Fitted to a shaft that rises 35° out of a window operator, the crank turns full circle above a sill. From the mouth of the shaft's boss, which is 23.3 mm above the sill, the shaft has a 6.8 mm groove from 2.2 to 8.7 mm and a 9.5 mm spline of 14 teeth, module 0.6, from 8.7 to 14.7 mm. The housing leaves a 20 mm circle free round the shaft. A knob turns with a 4.88 mm pin whose head, 6.8 mm across and 1.5 mm thick, lies under the crank's outer end; the pin suits 7 mm of height there. Winding takes 1.2 N·m and should need under 45 N at the knob, which may see 100 N. An M4 × 6 set screw keeps the crank from pulling off. It is handled daily, in damp rooms; 50,000 a year.

A radius of 32 mm needs 1,200 / 32 = 37.5 N at the knob. The lever climbs away from the hub, so that its eye passes about 6 mm above the sill at the lowest point, which leaves room for the pin's head.

The crank is a painted zinc die casting, parted along the lever's underside. The splined socket is cast in, with 1° of draft and a plain 10.2 mm mouth that slides over the shaft.

The hub's wall alone would give the set screw about 2 mm of thread. A pad on the side below the lever brings that to 4.4 mm, and its lower corner is cut away to widen the gap to the housing. The screw reaches into the groove, so the spline carries the torque.

The eye is 7 mm high with a 5 mm reamed hole, in which the pin spins freely.

CAD program (CadQuery, mm):

```python
"""Crank. z = 0 at the hub's lower face, 0.7 mm outside the boss's mouth; z points out along the shaft.
HUB_AT, SPLINE_FROM and SPLINE_TO are places along the shaft, measured from a point 18.8 mm inside the mouth."""

from math import acos, cos, pi, radians, sin, tan
import cadquery as cq

DRAFT = 1
CORE_R = 1.2
SPLINE_FROM = 27.5
SPLINE_TO = 33.5
GROOVE_D = 6.8
GROOVE_R = 0.5
SPLINE_D = 9.5  # 3/8 in splined crank spindle
SPLINES, SPLINE_MODULE, SPLINE_PRESSURE, SPLINE_FLANK_DEPTH = 14, 0.6, 25, 0.5
HUB_AT, HUB_D, HUB_H, WAIST, CRANK_DRAFT = 19.5, 14.6, 16, 13.5, 1.5  # the hub is widest at WAIST
CRANK_R, EYE_D, EYE_H, EYE_TOP = 32, 7.5, 7, 27.5
CRANK_POSE = -90
LEVER_END_D, CROWN_R = 7.2, 2.8
CROWN = cq.Plane(
    origin=(-HUB_D / 2, 0, HUB_H),
    xDir=(0, 1, 0),
    normal=(HUB_H - EYE_TOP + 0.5, 0, CRANK_R + HUB_D / 2 + EYE_D / 2),
)  # the lever's upper face
BELLY = (HUB_D / 2, WAIST), (CRANK_R - EYE_D / 2 - 1, EYE_TOP - EYE_H)  # x, z: ends of the slope under the lever
SOCKET_L = SPLINE_TO - HUB_AT
SOCKET_MOUTH_D, SOCKET_PLAY = 10.2, 0.06
SCREW_D, SCREW_L, SCREW_AT, SCREW_PAD_W = 4, 6, 5.3, 8
SCREW_R = GROOVE_D / 2 + SCREW_L
EYE_HOLE = 5


def gap_flanks(module, teeth, pressure, depth, extra=0):
    """Three points on each involute flank of a tooth gap about +x, square to the axis, from depth (in modules) outward."""
    pitch_r, angle = module * teeth / 2, radians(pressure)
    points = []
    for height in (-depth, 0, 1.4):
        r = pitch_r + height * module
        roll = acos(min(pitch_r * cos(angle) / r, 1))
        half = (pi / teeth + extra / pitch_r) / 2 + (tan(roll) - roll) - (tan(angle) - angle)
        points.append((r * cos(half), r * sin(half)))
    return points, [(x, -y) for x, y in points]


def spline_gap(extra=0):
    """One of the spline's gaps, which stops at the foot of its flanks."""
    left, right = gap_flanks(SPLINE_MODULE, SPLINES, SPLINE_PRESSURE, SPLINE_FLANK_DEPTH, extra)
    return (
        cq.Workplane("XY")
        .moveTo(*left[0])
        .threePointArc(left[1], left[2])
        .lineTo(*right[2])
        .threePointArc(right[1], right[0])
        .close()
        .val()
    )


def crank_socket():
    """The splined socket in the crank's hub."""
    lead_in, lean = SPLINE_FROM - GROOVE_R - HUB_AT, tan(radians(DRAFT))
    play = SOCKET_PLAY + (SOCKET_L - lead_in) * lean
    turns = [cq.Location((0, 0, 0), (0, 0, 1), -CRANK_POSE + i * 360 / SPLINES) for i in range(SPLINES)]
    profile = (
        cq.Sketch()
        .circle(SPLINE_D / 2 + play)
        .push(turns)
        .face(spline_gap(-2 * play), mode="s")
        .reset()
        .clean()
    )
    splined = (
        cq.Workplane("XY", origin=(0, 0, lead_in))
        .placeSketch(profile)
        .extrude(SOCKET_L - lead_in, taper=DRAFT)
    )
    mouth = cq.Workplane("XY").circle(SOCKET_MOUTH_D / 2).extrude(lead_in, taper=DRAFT)
    return splined.union(mouth)


def under_lever():
    """All that lies below the lever's underside."""
    return (
        cq.Workplane("XZ")
        .polyline([(-50, -50), (100, -50), (100, BELLY[1][1]), BELLY[1], BELLY[0], (-50, WAIST)])
        .close()
        .extrude(50, both=True)
    )


def screw_pad():
    """The pad that gives the set screw its length of thread."""
    lean, foot = tan(radians(CRANK_DRAFT)), HUB_D / 2 - 0.5
    outline = (
        cq.Sketch()
        .rect(SCREW_R + 2 * (HUB_H - SCREW_AT) * lean, SCREW_PAD_W)
        .vertices()
        .fillet(CORE_R)
        .reset()
    )
    below = (
        cq.Workplane("XZ")
        .polyline([(foot - 3, -2), (foot + 24, -2), (foot + 24, 16)])
        .close()
        .extrude(50, both=True)
    )
    return (
        cq.Workplane(cq.Plane(origin=(SCREW_R / 2, 0, HUB_H), xDir=(1, 0, 0), normal=(0, 0, -1)))
        .placeSketch(outline)
        .extrude(HUB_H, taper=CRANK_DRAFT)
        .cut(below)
    )


def crank_body():
    """The crank without its holes; the lever points along +x."""
    hub, end, lean = HUB_D / 2, LEVER_END_D / 2, tan(radians(CRANK_DRAFT))
    tangent = acos((hub - end) / CRANK_R)
    c, s = cos(tangent), sin(tangent)
    lever = (
        cq.Workplane("XY", origin=(0, 0, WAIST))
        .moveTo(hub * c, hub * s)
        .threePointArc((-hub, 0), (hub * c, -hub * s))
        .lineTo(CRANK_R + end * c, -end * s)
        .threePointArc((CRANK_R + end, 0), (CRANK_R + end * c, end * s))
        .close()
        .extrude(EYE_TOP - WAIST, taper=CRANK_DRAFT)
        .cut(cq.Workplane(CROWN).rect(200, 200).extrude(50))
        .faces(cq.selectors.DirectionMinMaxSelector(CROWN.zDir))
        .edges()
        .fillet(CROWN_R)
        .cut(under_lever())
    )
    hub_piece = (
        cq.Workplane("XZ")
        .polyline([(0, 0), (hub - WAIST * lean, 0), (hub, WAIST), (0, WAIST)])
        .close()
        .revolve(360, (0, 0, 0), (0, 1, 0))
    )
    eye = (
        cq.Workplane("XY", origin=(CRANK_R, 0, EYE_TOP - EYE_H))
        .circle(EYE_D / 2 + EYE_H * lean)
        .extrude(EYE_H, taper=CRANK_DRAFT)
    )
    return lever.union(hub_piece).union(eye).union(screw_pad())


eye_hole = cq.Workplane("XY", origin=(CRANK_R, 0, EYE_TOP)).circle(EYE_HOLE / 2).extrude(-EYE_H)
screw_hole = cq.Workplane("YZ", origin=(0, 0, SCREW_AT)).circle(SCREW_D / 2).extrude(SCREW_R + 1)

result = crank_body().cut(crank_socket()).cut(eye_hole).cut(screw_hole)
```
